Background: a lobed disc rolls inside a ring of pins and turns a robot joint once for forty crank turns. Positions are from the disc's centre, which orbits 1.3 mm about the joint's axis.

- Pins: forty, 6 mm, on a 128 mm circle about the joint's axis.
- Cranks: two, 36 mm either side of centre. Each has a 23.997 mm eccentric with fourteen caged 6 × 8 mm rollers, which run directly in the disc with 0.003 mm of play.
- Carrier posts, fixed to the joint's axis: two, each 90° wide, square to the cranks' line, from radius 24 to 51 mm with 6 mm corners. They must never touch.
- Motor shaft: 22 mm clear round the joint's axis.
- Axial room: 9 mm.
- Torque: 566 N m at start and stop, 1,130 N m in emergencies.
- Pins and rollers together may give 0.7 arcmin of play.
- 60,000 a year.

Forty pins and forty crank turns to one mean 39 lobes. Pins and rollers both run directly on the disc, so it is 100Cr6, hardened through. The blank is forged, turned and milled with stock. Crank bores and lobes are then ground in one holding, because an error between them becomes lost motion.

The flank follows a shortened epicycloid, set so that tip and root clear the pins by 0.02 mm while the working flank stays close. The disc measures 124.6 mm over the tips.

The windows are the posts' outline grown by 2 mm: 1.3 mm for the orbit and 0.7 mm to spare. The centre hole is 28 mm, which leaves 25.4 mm clear for the shaft.

The crank bores are 36 mm. The walls round them are 4 mm to the centre hole, 5.7 mm to the windows and 5.7 mm to the nearest lobe root. I estimate 240 MPa in the webs at start and stop, and 370 MPa of compression at the windows' outer corners. The thickness of 8.9 mm leaves 0.1 mm to run free.

CAD program (FreeCAD, mm):

```python
"""Cycloid disc. Crank bores and lobes are ground after hardening, in one holding."""

import math

import FreeCAD as App
import Part
from FreeCAD import Vector

BREAK = 0.3
PINS = 40
PIN_CIRCLE = 128
PIN_D = 6  # pins are sorted in classes from 5.995 to 6.005; this is the middle one
LOBES = PINS - 1
THROW = 1.3
CIRCLE_RELIEF, FLANK_FULLNESS = 0.046, 0.026  # together they free tip and root and keep the working flank close
ROOT_SHARE = 0.08  # the part of a flank that is an arc clear of the pin
DISC_T, DISC_BORE, CENTRE_D = 8.9, 36, 28
CRANK_R = 36
POST_IN, POST_OUT, POST_SPAN, POST_CORNER = 24, 51, 90, 6
WINDOW_GAP = THROW + 0.7


def polar(r, angle):
    return Vector(r * math.cos(math.radians(angle)), r * math.sin(math.radians(angle)), 0)


POST_ANGLES = (90, 270)
CRANK_AT = [Vector(CRANK_R, 0, 0), Vector(-CRANK_R, 0, 0)]


def lobe_point(share):
    """Point and tangent of the disc's flank, from the root on +X (0) to the next root (1)."""
    t, ring_r = 360 * share / LOBES, PIN_CIRCLE / 2 - CIRCLE_RELIEF
    pin = polar(ring_r, t) - polar(THROW, PINS * t)
    outward = (polar(ring_r, t) - polar(THROW * PINS, PINS * t)).normalize()
    return pin - outward * (PIN_D / 2 - FLANK_FULLNESS), Vector(-outward.y, outward.x, 0)


def make_posts(grown=0.0):
    """The two fan-shaped posts, as thick as the disc; grown, they are the discs' windows."""
    r_in, r_out = POST_IN - grown, POST_OUT + grown
    # the flanks move out parallel to themselves, so the half angle depends on the radius
    half_in = POST_SPAN / 2 + math.degrees(math.asin(grown / r_in))
    half_out = POST_SPAN / 2 + math.degrees(math.asin(grown / r_out))
    posts = []
    for post in POST_ANGLES:
        in_first, in_last = polar(r_in, post - half_in), polar(r_in, post + half_in)
        out_first, out_last = polar(r_out, post - half_out), polar(r_out, post + half_out)
        outline = Part.Wire([
            Part.Arc(out_first, polar(r_out, post), out_last).toShape(),
            Part.LineSegment(out_last, in_last).toShape(),
            Part.Arc(in_last, polar(r_in, post), in_first).toShape(),
            Part.LineSegment(in_first, out_first).toShape(),
        ])
        fan = Part.Face(outline).extrude(Vector(0, 0, DISC_T))
        corners = [e for e in fan.Edges if e.BoundBox.ZLength > DISC_T / 2]
        posts.append(fan.makeFillet(POST_CORNER + grown, corners))
    return posts


points, tangents = zip(*(lobe_point(ROOT_SHARE + (1 - 2 * ROOT_SHARE) * k / 32) for k in range(33)))
root = Part.Arc(*(lobe_point(k * ROOT_SHARE)[0] for k in (-1, 0, 1)))
flank = Part.BSplineCurve()
flank.interpolate(Points=list(points), InitialTangent=tangents[0], FinalTangent=tangents[-1])
lobe = [root.toShape(), flank.toShape()]

outline = Part.Wire([
    edge.rotated(Vector(0, 0, 0), Vector(0, 0, 1), k * 360 / LOBES)
    for k in range(LOBES)
    for edge in lobe
])
disc = Part.Face(outline).extrude(Vector(0, 0, DISC_T))

for window in make_posts(WINDOW_GAP):
    disc = disc.cut(window)
disc = disc.cut(Part.makeCylinder(CENTRE_D / 2, DISC_T))
for crank in CRANK_AT:
    disc = disc.cut(Part.makeCylinder(DISC_BORE / 2, DISC_T, crank))

# both rims of the crank bores are broken
rims = [
    e for e in disc.Edges
    if isinstance(e.Curve, Part.Circle) and abs(e.Curve.Radius - DISC_BORE / 2) < 1e-4
]
disc = disc.makeChamfer(BREAK, rims)

result = disc
Part.show(result)
```
